Bottom of the body of a 100 g folding quadcopter; 200,000 a year. Datum: x from the middle, y toward the tail, z from the ground, in mm.

- Lower shell above: seam at z 15.6, ahead of y -40 at 18.3. Screws from below at (±7.5, -42) and through both rear hinges; a driver must pass at (±7, 36). Its bosses, 3.2 across, enter the hinge posts down to z 14.6. Its front wall has a gap under each front arm's detent leaf, x 11.7 to 15.4 on both sides and up to z 29.5, for this part to close.
- Rear arms: hinges at (±19.5, 35.2). Eyes 11 across, bore 5.05, z 8.6 to 15.5. They swing 114° forwards from 31° behind sideways; at both ends a vee notch, 4.5 from the axis, faces the middle and must hold 30 to 50 mN m. Open, they take 10 N rearwards at 73 mm.
- Battery pack: underside z 15.8, slides in from the tail; its latch barb catches forward of y 44.4, below z 11.75.
- Video board 29 x 26: underside z 10.6, screws at (11, -36.3) and (-11, -15.7); microSD card at the left side, y -25, z 9.5.
- Camera cheeks: against y -47, screws at x ±13.8, z 19.8; tongues 3 wide enter below, screwed at y -44.4. The camera's cable, 0.8 thick, crosses the front wall at x 0, z 16.9.
- Cooling air. Keep above z 5.

So many seats in one light part call for injection moulding. ABS gives stiff 0.9 mm walls and can still flex as a spring. The part opens upward, with about 1° of draft.

Each hinge is a hollow post on an 8.2 mm thrust ring, which lets the hinge screw pass. Beside it a leaf 16 mm long, tapering from 2 to 1.3 mm, carries a round nose for the eye's notches. I estimate 0.9 % strain while the arm swings.

The open arm's stop is the hardest place: 10 N at 73 mm is 0.73 N m, and a stop 10 mm from the post takes 73 N. A solid buttress does this, tied to the post by a thicker floor.

Six short rails carry the pack, with ramps toward the tail so that it doesn't catch. Two lugs rise past the seam for the cheek screws, with a tunnel under each for the tongue. Their windows and the card slot need slides. Slots in the floor let air through.

CAD program (CadQuery, mm):

```python
"""Belly."""

import math
import cadquery as cq

WALL = 0.9
DRAFT = 1.0
FINE_DRAFT = 0.6  # ribs, bosses and bores
LEAD_IN = 0.3
PILOT, CLEARANCE, COUNTERBORE = 1.1, 1.6, 2.8
BOSS, CUP = 3.2, 4.6  # a boss takes the thread, a cup the head
SEAT = 1.2  # plastic under a screw's head
HINGE, ARM_ANGLE, ARM_FOLD, ARM_BOTTOM = (19.5, 35.2), 31, -114, 5.3  # the rear arm on the +x side
NECK_BOTTOM, NECK_TOP, NECK_HALF = 8.6, 15.5, 4.85
EYE_RADIUS = 5.5
EYE_PLAY = 0.1
POST = 4.8
THRUST_RING = 8.2
SPIGOT = 0.9
STOP_GAP = 0.03
LEAF_LENGTH, LEAF_ROOT, LEAF_TIP, LEAF_GAP, LEAF_FILLET = 16, 2, 1.3, 0.2, 0.8  # detent spring, strained 0.9 % while the arm swings
LEAF_BOX = (4, 10.3)  # the hollow block that holds a leaf's root: its length, and x of its inner wall
NOSE_POINT, NOSE_FLANK = 4.35, 50  # radius to which the flanks of the seated nose run
NOSE_RADIUS, NOSE_RELIEF, NOSE_PRELOAD = 0.5, 1, 0.35  # the leaf is drawn free; in its notch it is bent by the preload
RIB = 1
SEAM = 15.6
SEAM_NOSE = 18.3
SEAM_STEP = (-40, -39.3)
BELLY_BOTTOM = 6.6
SIDE, BODY_FRONT, TAIL = 16.3, -47, 47.8
NOSE = -76
HIP = [(SIDE, 16.8), (27.1, 23.3), (24.9, 38.8), (15.4, TAIL)]  # the housings of the rear hinges
CHIN_BOTTOM = 29.5
CARD_SLOT = (-25, 9.5, 15, 1.8)  # y, z, length, height; takes a microSD card
STOP_BUTTRESS = [(24.2, 38), (26.7, 43.6), (24.7, 47), (18.6, 43.3)]  # stops an open rear arm 10 mm from its post
STOP_LAND, STOP_FALL = 0.3, 6  # from a land at the hip's back wall, the buttress's top falls at 45 degrees
STOP_TIE = [(22.8, 35.4), (26.35, 43.6), (25.5, 45), (19.6, 43), (16.4, 46.3), (15.4, 45.2), (16.6, 37.3)]  # a thicker floor ties the buttress to the post
STOP_TIE_PLAY = 0.15  # under the arm
FRONT_SCREW = (7.5, -42)
TAIL_SCREW = (7, 36)
RAIL_X, RAILS, RAIL_RAMP, THUMB_RECESS = 8.8, [(-11.5, -4.5), (16, 25), (39, 45.5)], (3.5, 1.3), (7.6, 45.3)
BELLY_VENTS = [(2, -40, 10), (6, -25.8, 16), (4, -9, 14), (7, 6.2, 14), (4, 21.8, 15), (2, 36.6, 12)]  # rows: count, y, length
BODY_VENT_PITCH, BODY_VENT_WIDTH = 4.3, 3.3
CABLE_NOTCH = (1.6, 16)
CHEEK_X = 13.8
CHEEK_SCREW_Z = 19.8
CHEEK_POCKET_TOP = 17.4
TONGUE_WIDTH, TONGUE_BOTTOM, TONGUE_SCREW_Y, TONGUE_SEAT = 3, 8.8, -44.4, 1  # a screw from below pins each cheek's tongue in its lug
LUG_DEPTH, LUG_HEIGHT = 4.6, 21.8  # the belly's lugs for the cheek screws
LUG_NOTCH = (11.7, 15.4)  # in the lower shell's front wall, under a detent leaf; a tab of the lug closes it
PACK_BOTTOM = 15.8
LATCH_BOTTOM = 11.9
LATCH_PLAY = 0.15
LATCH_RIB_X = 6.4
VIDEO_BOTTOM = 10.6
VIDEO_SCREWS = [(11, -36.3), (-11, -15.7)]


def slope(degrees):
    return math.tan(math.radians(degrees))


def both_sides(points):
    """A closed outline from its half on the +x side."""
    return [*points, *[(-x, y) for x, y in reversed(points) if x]]


def pair(x, y):
    return [(x, y), (-x, y)]


def inset(points, distance):
    """An open chain of points, moved to its left."""
    ways = [(cq.Vector(*b) - cq.Vector(*a)).normalized() for a, b in zip(points, points[1:])]
    normals = [cq.Vector(-way.y, way.x) for way in ways]
    sides = zip([normals[0], *normals], [*normals, normals[-1]])
    moved = [cq.Vector(*p) + (m + n) * (distance / (1 + m.dot(n))) for p, (m, n) in zip(points, sides)]
    return [(p.x, p.y) for p in moved]


def inset_ring(points, distance):
    """A closed outline, moved to its left."""
    return inset([points[-1], *points, points[0]], distance)[1:-1]


def outline(points, rounds=None):
    """A polygon; rounds maps a corner's number to its radius."""
    sketch = cq.Sketch().polygon([*points, points[0]])
    for corner, radius in (rounds or {}).items():
        sketch = sketch.reset().vertices(cq.selectors.NearestToPointSelector((*points[corner], 0))).fillet(radius)
    return sketch.reset()


def rectangle(x0, x1, y0, y1):
    return outline([(x0, y0), (x1, y0), (x1, y1), (x0, y1)])


def circles(spots, diameter):
    return cq.Sketch().push(spots).circle(diameter / 2).reset()


def prism(sketch, start, end, draft=0, plane="XY"):
    """Extrudes a sketch from one level of a plane to another; with draft it narrows on the way."""
    return cq.Workplane(plane).workplane(offset=start).placeSketch(sketch).extrude(end - start, taper=draft)


def loft(first, start, last, end):
    """A solid between two sketches at their levels."""
    sections = first.moved(cq.Location((0, 0, start))), last.moved(cq.Location((0, 0, end)))
    return cq.Workplane().placeSketch(*sections).loft(ruled=True)


def turned(points, at):
    """Revolves an (r, z) profile about an upright axis."""
    return cq.Workplane("XZ", origin=at).polyline(points).close().revolve(360, (0, 0, 0), (0, 1, 0))


def pilot_hole(spot, face, depth):
    """A hole down from a face, with its lead-in."""
    return turned([(0, 0), (PILOT / 2 + LEAD_IN / 2, 0), (PILOT / 2, -LEAD_IN), (PILOT / 2, -depth), (0, -depth)], (*spot, face))


def screw_seats(spots, mouth, face, seat=SEAT):
    """Counterbores from the mouth on, which leave a seat before the face."""
    bottom = face - seat
    widening = 2 * (bottom - mouth) * slope(FINE_DRAFT)
    bores = prism(circles(spots, COUNTERBORE + widening), mouth, bottom, FINE_DRAFT)
    return bores.union(prism(circles(spots, CLEARANCE), mouth, face))


def tip_setback(flank):
    """How far the round tip of a nose stays back from the point of two flanks that touch it."""
    return NOSE_RADIUS * (1 / math.cos(math.radians(flank)) - 1)


NOSE_SEAT = NOSE_POINT + tip_setback(NOSE_FLANK)
HINGE_JOINT = NECK_TOP - SPIGOT  # where the boss stands in the post

# The leaf's face toward the eye, its nose, and its root
LEAF_FACE = HINGE[0] - EYE_RADIUS - LEAF_GAP
LEAF_NOSE = HINGE[0] - NOSE_SEAT + NOSE_PRELOAD
LEAF_ROOT_Y = HINGE[1] - LEAF_LENGTH


def hinge_post(floor):
    """A hollow post for an eye, on a thrust ring, with a socket for the other shell's boss."""
    top, ring, socket = NECK_TOP, NECK_BOTTOM, BOSS / 2 + 0.03
    return turned([(0, floor + WALL / 2), (THRUST_RING / 2, floor + WALL / 2), (THRUST_RING / 2, ring), (POST / 2 + 0.03, ring), (POST / 2 - 0.04, top - LEAD_IN), (POST / 2 - LEAD_IN, top),
                   (socket + 0.15, top), (socket, top - LEAD_IN), (socket, HINGE_JOINT), (0, HINGE_JOINT)], (*HINGE, 0))


def leaf_plan(distance=0):
    """A tapered leaf with a round nose, and fillets at its root."""
    face, root, y = LEAF_FACE, LEAF_ROOT_Y, HINGE[1]
    point = HINGE[0] - NOSE_POINT + NOSE_PRELOAD
    spread, back, foot = (point - face) / slope(NOSE_FLANK + 3), face - LEAF_ROOT, LEAF_FILLET + 0.1
    corners = [(back - foot, root - 0.5), (face + foot, root - 0.5), (face + foot, root), (face, root), (face, y - spread), (point + 0.05, y), (face, y + spread),
               (face - LEAF_TIP, y + spread), (back, root), (back - foot, root)]
    return outline(inset_ring(corners, distance), {3: LEAF_FILLET + distance, 5: NOSE_RADIUS - distance, 8: LEAF_FILLET + distance})


def leaf_window():
    """The opening under a leaf."""
    face, nose, root, y = LEAF_FACE, LEAF_NOSE, LEAF_ROOT_Y, HINGE[1]
    back, foot = face - LEAF_ROOT, LEAF_FILLET + 0.2
    return outline([(back - foot, root), (face + foot, root), (face + foot, root + 0.5), (face + 0.15, root + 1.5), (face + 0.15, y - 1.9), (nose + 0.04, y - 0.7), (nose + 0.04, y + 0.7), (face + 0.15, y + 1.9),
                    (face - LEAF_TIP - 0.15, y + 1.9), (back - 0.15, root + 1.5), (back - foot, root + 0.5)])


def detent_leaf():
    """A leaf beside an eye, whose nose clicks into the notches."""
    face, nose, y = LEAF_FACE, LEAF_NOSE, HINGE[1]
    low, high = NECK_BOTTOM + LEAF_GAP, NECK_TOP - LEAF_GAP
    leaf = loft(leaf_plan(), low, leaf_plan((high - low) * slope(FINE_DRAFT)), high)
    # The nose clears the eye's gate below, and has a lead-in above
    relief = rectangle(face + 0.1, nose + 1, low, low + NOSE_RELIEF)
    lead_in = outline([(nose - 0.7, high), (nose + 0.7, high), (nose + 0.7, high - 2)])
    for sketch in (relief, lead_in):
        leaf = leaf.cut(prism(sketch, -y - 2, -y + 2, plane="XZ"))
    return leaf


def leaf_box(floor):
    root, (length, inner), outer, top = LEAF_ROOT_Y, LEAF_BOX, SIDE - 0.6, NECK_TOP - EYE_PLAY
    box = prism(rectangle(inner, outer, root - length, root), floor + WALL / 2, top, FINE_DRAFT)
    return box.cut(prism(rectangle(inner + RIB, outer - RIB, root - length + RIB, root - 1.2), top, floor, FINE_DRAFT))


def neck_half(z):
    return NECK_HALF - (z - ARM_BOTTOM) * slope(DRAFT) + STOP_GAP


def arm_slot(distance=0):
    """The room that a neck sweeps; its straight side is the stop of the open arm."""
    half = neck_half(NECK_BOTTOM)
    corners = [(0, (0, 0)), (0, (0, half)), (0, (30, half)), (ARM_FOLD / 2, (35, 0)), (ARM_FOLD, (30, 0))]
    places = [cq.Location((*HINGE, 0), (0, 0, 1), ARM_ANGLE + swing) * cq.Location((*p, 0)) for swing, p in corners]
    return outline(inset_ring([place.toTuple()[0][:2] for place in places], distance))


def wall_end(x, z):
    """Where the side wall ends, so that it stops the folded arm."""
    heading = math.radians(ARM_ANGLE + ARM_FOLD)
    return HINGE[1] + ((x - HINGE[0]) * math.sin(heading) - neck_half(z)) / math.cos(heading)


def belly_plan(distance=0):
    thumb, back = THUMB_RECESS
    hull = [(0, BODY_FRONT), (SIDE, BODY_FRONT), (SIDE, 23), (25.3, 27.5), *HIP[2:], (thumb + 1.5, TAIL), (thumb, back), (0, back)]
    return outline(both_sides(inset(hull, distance)[1:-1]))


def belly_block(distance, top, bottom):
    """The belly's plan, narrowing from its top to its bottom."""
    return loft(belly_plan(distance), top, belly_plan(distance + (top - bottom) * slope(DRAFT)), bottom)


def over_buttress():
    """All that lies over the sloping top of a rear arm's stop."""
    near, far = ([cq.Vector(x, y, SEAM - fall) for x, y in inset(HIP[2:], -STOP_LAND - fall)] for fall in (0, STOP_FALL))
    top = cq.Face.makeFromWires(cq.Wire.makePolygon([*near, *reversed(far)], close=True))
    return cq.Workplane(obj=cq.Solid.extrudeLinear(top, cq.Vector(0, 0, 20)))


def mirrored(tool):
    """A solid on the +x side, and its twin."""
    return tool.mirror("YZ", union=True)


def make_belly():
    floor = BELLY_BOTTOM + WALL
    belly = belly_block(-5 * slope(DRAFT), SEAM + 5, BELLY_BOTTOM).edges("<Z").chamfer(0.4)
    belly = belly.cut(belly_block(WALL - 10 * slope(DRAFT), SEAM + 10, floor))

    # A tunnel for the cheek's tongue under each lug
    tunnel = prism(rectangle(CHEEK_X - 2.55, SIDE - 0.3, BODY_FRONT + 0.3, BODY_FRONT + LUG_DEPTH + 0.1), floor - 0.2, SEAM_NOSE, FINE_DRAFT)
    belly = belly.union(mirrored(tunnel))

    # All above the seam between belly and lower shell
    above = outline([(NOSE, SEAM_NOSE), (SEAM_STEP[0], SEAM_NOSE), (SEAM_STEP[1], SEAM), (TAIL + 20, SEAM), (TAIL + 20, SEAM + 40), (NOSE, SEAM + 40)])
    belly = belly.cut(prism(above, -40, 40, plane="YZ"))

    # Stops and room for the rear arms
    belly = belly.union(mirrored(prism(outline(STOP_BUTTRESS), SEAM, BELLY_BOTTOM, DRAFT)))
    belly = belly.cut(mirrored(over_buttress()))
    belly = belly.cut(mirrored(loft(arm_slot(), floor, arm_slot((SEAM + 1 - floor) * slope(FINE_DRAFT)), SEAM + 1)))
    belly = belly.union(mirrored(prism(outline(STOP_TIE), floor - 0.2, NECK_BOTTOM - STOP_TIE_PLAY, DRAFT)))
    belly = belly.cut(mirrored(prism(rectangle(14.8, 28, wall_end(SIDE, SEAM) - 0.08, HINGE[1]), SEAM, floor, FINE_DRAFT)))

    # Lugs for the cheeks
    lug = prism(rectangle(CHEEK_X - 1.44, CHEEK_X + 1.44, BODY_FRONT, BODY_FRONT + LUG_DEPTH - 0.1), SEAM_NOSE, LUG_HEIGHT, FINE_DRAFT)
    tab = prism(rectangle(LUG_NOTCH[0] + 0.05, LUG_NOTCH[1] - 0.1, BODY_FRONT, BODY_FRONT + WALL + 0.2), SEAM_NOSE, CHIN_BOTTOM - 0.15, FINE_DRAFT)
    belly = belly.union(mirrored(lug)).union(mirrored(tab))
    half = TONGUE_WIDTH / 2 + 0.12
    window = rectangle(CHEEK_X - half, CHEEK_X + half, TONGUE_BOTTOM - 0.05, CHEEK_POCKET_TOP - 0.4)
    belly = belly.cut(mirrored(prism(window, -BODY_FRONT + 0.5, -BODY_FRONT - LUG_DEPTH - 0.2, FINE_DRAFT, "XZ")))
    belly = belly.cut(prism(circles(pair(CHEEK_X, CHEEK_SCREW_Z), PILOT), -BODY_FRONT + 0.5, -BODY_FRONT - LUG_DEPTH, plane="XZ"))

    # Rails for the battery, each with a ramp toward the tail
    top, (run, drop) = PACK_BOTTOM - 0.1, RAIL_RAMP
    for start, stop in RAILS:
        rail = prism(rectangle(RAIL_X - RIB / 2, RAIL_X + RIB / 2, start, stop), floor - 0.2, top, FINE_DRAFT)
        rail = rail.cut(prism(outline([(stop - run, top), (stop, top - drop), (stop, top)]), -20, 20, plane="YZ"))
        belly = belly.union(mirrored(rail))

    y, z, length, height = CARD_SLOT
    belly = belly.cut(cq.Workplane(origin=(SIDE - 0.5, y, z)).box(3, length, height).edges("|X").fillet(0.3))

    # Inside and underside
    belly = belly.union(mirrored(hinge_post(BELLY_BOTTOM)))
    belly = belly.cut(screw_seats(pair(*HINGE), BELLY_BOTTOM, HINGE_JOINT))
    belly = belly.cut(mirrored(prism(leaf_window(), BELLY_BOTTOM, NECK_BOTTOM + LEAF_GAP)))
    belly = belly.union(mirrored(leaf_box(BELLY_BOTTOM))).union(mirrored(detent_leaf()))
    half = LATCH_RIB_X + WALL / 2 + 0.4  # the latch passes over the wall of the thumb recess, and its barb drops behind it
    belly = belly.cut(prism(rectangle(-half, half, THUMB_RECESS[1] - 2, TAIL), SEAM, LATCH_BOTTOM - LATCH_PLAY, DRAFT))
    belly = belly.cut(prism(rectangle(-CABLE_NOTCH[0] / 2, CABLE_NOTCH[0] / 2, BODY_FRONT - 1, BODY_FRONT + 2), SEAM_NOSE, CABLE_NOTCH[1], DRAFT))
    belly = belly.cut(screw_seats(pair(CHEEK_X, TONGUE_SCREW_Y), BELLY_BOTTOM, TONGUE_BOTTOM, TONGUE_SEAT))
    belly = belly.union(prism(circles(pair(*FRONT_SCREW), CUP + 0.4), floor - 0.2, SEAM_NOSE, FINE_DRAFT))
    belly = belly.cut(screw_seats(pair(*FRONT_SCREW), BELLY_BOTTOM, SEAM_NOSE))
    belly = belly.cut(prism(circles(pair(*TAIL_SCREW), COUNTERBORE + 0.4), BELLY_BOTTOM, floor))  # lets the driver through

    # Bosses and pegs under the video board
    root = floor - 0.2
    belly = belly.union(prism(circles(VIDEO_SCREWS, BOSS + 2 * (VIDEO_BOTTOM - root) * slope(FINE_DRAFT)), root, VIDEO_BOTTOM, FINE_DRAFT))
    for spot in VIDEO_SCREWS:
        belly = belly.cut(pilot_hole(spot, VIDEO_BOTTOM, VIDEO_BOTTOM - BELLY_BOTTOM))
    belly = belly.union(prism(circles([(-x, y) for x, y in VIDEO_SCREWS], 1.8), root, VIDEO_BOTTOM, DRAFT))

    for count, y, length in BELLY_VENTS:
        vents = cq.Workplane(origin=(0, y, BELLY_BOTTOM)).rarray(BODY_VENT_PITCH, 1, count, 1).slot2D(length, BODY_VENT_WIDTH, 90).extrude(WALL)
        belly = belly.cut(vents)
    return belly


result = make_belly()
```
